The service lid of a rotary table's motor case gives access to a motor, a valve and cables at 200 V. Coolant and chips strike it every day.

Positions (u up, v forward, mm) start at the case's rear bottom corner:

- Case outline: 230 × 323, upper front corner cut off from (230, 285) to (192, 323); the skin's folded corners have a 4.5 mm outside radius.
- A rubber gasket lies on a rim 17 wide.
- M5 threads: u = 10 with v = 10, 86, 161.5, 237, 313; u = 220 with v = 10, 77.5, 145, 212.5, 280; v = 10 with u = 80, 150; v = 313 with u = 69, 128, 187.
- Sealing washers are 12 wide.
- An M5 earth stud will be welded inside at (120, 40).
- The lid may add up to 10 mm to the case's width.
- Yearly need: 300.

A flat lid is enough, because the gasket does the sealing and the case's rim gives the stiffness. It is laser cut from 2.5 mm DC01 sheet, which takes the welded earth stud well, and is powder coated after welding.

The outline equals the case's, 230 × 323 mm with the same cut corner, so no ledge is left to collect chips. Three corners are rounded by 4.5 mm to run on from the folded skin; the two at the bottom stay square.

Fifteen 5.5 mm holes match the M5 threads, with 0.5 mm of play for the tolerances of a welded case. The 12 mm washers cover them fully. The screws are at most 76 mm apart, which keeps the sheet pressed on the rubber between them. A folded rim would stiffen the lid further, but it would need bends at five edges and add a gap where coolant stands.

The part in build123d (millimetres):

```python
"""Left lid."""

from build123d import *

SHEET = 2.5
BEND_R = 2
FRAME = 5
MID = SHEET / 2
LEFT_W = 192
LEFT_D = 323
LEFT_H = 230
LEFT_CORNER = 37
LEFT_HOOD = Plane.YZ, [(MID, 0), (MID, LEFT_H - MID), (LEFT_D - MID - LEFT_CORNER, LEFT_H - MID), (LEFT_D - MID, LEFT_H - MID - LEFT_CORNER), (LEFT_D - MID, 0)], LEFT_W
LEFT_LID_SCREWS = [(10, v) for v in (10, 86, 161.5, 237, 313)] + [(220, v) for v in (10, 77.5, 145, 212.5, 280)] + [(80, 10), (150, 10), (69, 313), (128, 313), (187, 313)]


def punch(points, d):
    with Locations(*points):
        Circle(d / 2, mode=Mode.SUBTRACT)


def left_section(inset):
    """The left case seen from its lid, so far inside its skin."""
    with BuildSketch() as section:
        Polygon(*[(max(z, MID), y) for y, z in LEFT_HOOD[1]], align=None)
        offset(amount=MID - inset, kind=Kind.INTERSECTION)
        fillet(section.vertices().filter_by(lambda v: v.X > FRAME), max(BEND_R + SHEET - inset, BEND_R))
    return section.sketch


with BuildPart() as lid:
    with BuildSketch():
        add(left_section(0))
        punch(LEFT_LID_SCREWS, 5.5)
    extrude(amount=SHEET)

result = lid.part
```
